- Stops dust from slipping past the rim of a round pleated filter in a vacuum cleaner.
- Datum: filter axis; z 0 is the flat top of the filter's frame, radius 44 to 49 mm.
- Sits in a ring groove in the lid plate above: radius 41.8 to 44.2 mm, mouth at z 2.7, floor at z 4.9.
- The groove's floor has six 2 mm holes at radius 43 mm, through 2.2 mm of plate.
- The next rib on the plate starts at radius 48.4 mm.
- Pressure is higher outside the seal than inside, by up to 21 kPa with a clogged filter.
- The plate turns 20 degrees on the frame at each closing, by hand.
- Must stay in the plate when the lid is off. Fine dust; room temperature.
- 100,000 a year.

A solid ring squeezed hard would seal, but it would also grip the frame while the lid turns. So the sealing part is a lip about 1 mm thick that slants down and outward and reaches 0.7 mm below the frame's top when free. It only bends. Since the higher pressure is outside, it pushes the lip onto the frame, and a clogged filter makes it seal tighter.

The foot is 2.7 mm wide in a 2.4 mm groove, which seals it there. Friction alone might not hold it when the lid is off, so six 2 mm studs go through the plate. Each has a 3 mm barb that snaps out on the far side, and a thin tail to pull it by. When the barb's cone meets the 2 mm hole, 11.3 mm of tail stands out beyond the plate, enough to grip; a tail 10 mm shorter would leave only 1.3 mm. It can be snipped off once the barb is through.

EPDM is soft enough for the barbs to squeeze through the holes and to strip from the compression mould. The free lip ends at radius 47 mm, 1.4 mm short of the next rib, which leaves it room to bend.

CAD program (CadQuery, mm):

```python
"""Filter seal. z 0 lies 4.1 mm above the brief's datum, the top of the filter's frame, which is at z = RIM here."""

import cadquery as cq

WALL = 2.5
GASKET_T, SQUEEZE = 2.4, 0.8  # of another gasket; here they only set RIM
RIM = -WALL - GASKET_T + SQUEEZE
PLATE_TOP, PLATE_UNDER, GROOVE_Z, SEAL_LIPS, LIP_PRESS = 3, 0.8, -1.4, {"lid": 74.6, "filter": 46.8}, 0.7
STUDS, STUD_D, STUD_IN, STUD_BARB = 6, 2, 3.8, 0.5  # the lip seals' pull-through studs, and how far they stand inside the lip


def turned(points):
    """A profile (r, z) revolved about z."""
    return cq.Workplane("XZ").polyline(points).close().revolve(360, (0, 0, 0), (0, 1, 0))


r = SEAL_LIPS["filter"]

tip, neck = RIM - LIP_PRESS, STUD_D / 2
lip = turned([(r - 5.15, PLATE_UNDER), (r - 2.45, PLATE_UNDER), (r - 2.45, GROOVE_Z), (r + 0.2, tip + 0.7), (r - 0.4, tip), (r - 3.9, GROOVE_Z), (r - 5.15, GROOVE_Z)])
stud = turned([(0, PLATE_UNDER), (neck, PLATE_UNDER), (neck, PLATE_TOP), (neck + STUD_BARB, PLATE_TOP), (neck + STUD_BARB, PLATE_TOP + 0.4),
               (neck - 0.2, PLATE_TOP + 2), (neck - 0.3, PLATE_TOP + 15), (0, PLATE_TOP + 15)])  # the tail is long enough to grip before the barb enters its hole
studs = cq.Workplane("XY").polarArray(r - STUD_IN, 0, 360, STUDS).eachpoint(lambda loc: stud.val().moved(loc))

result = lip.union(studs)
```
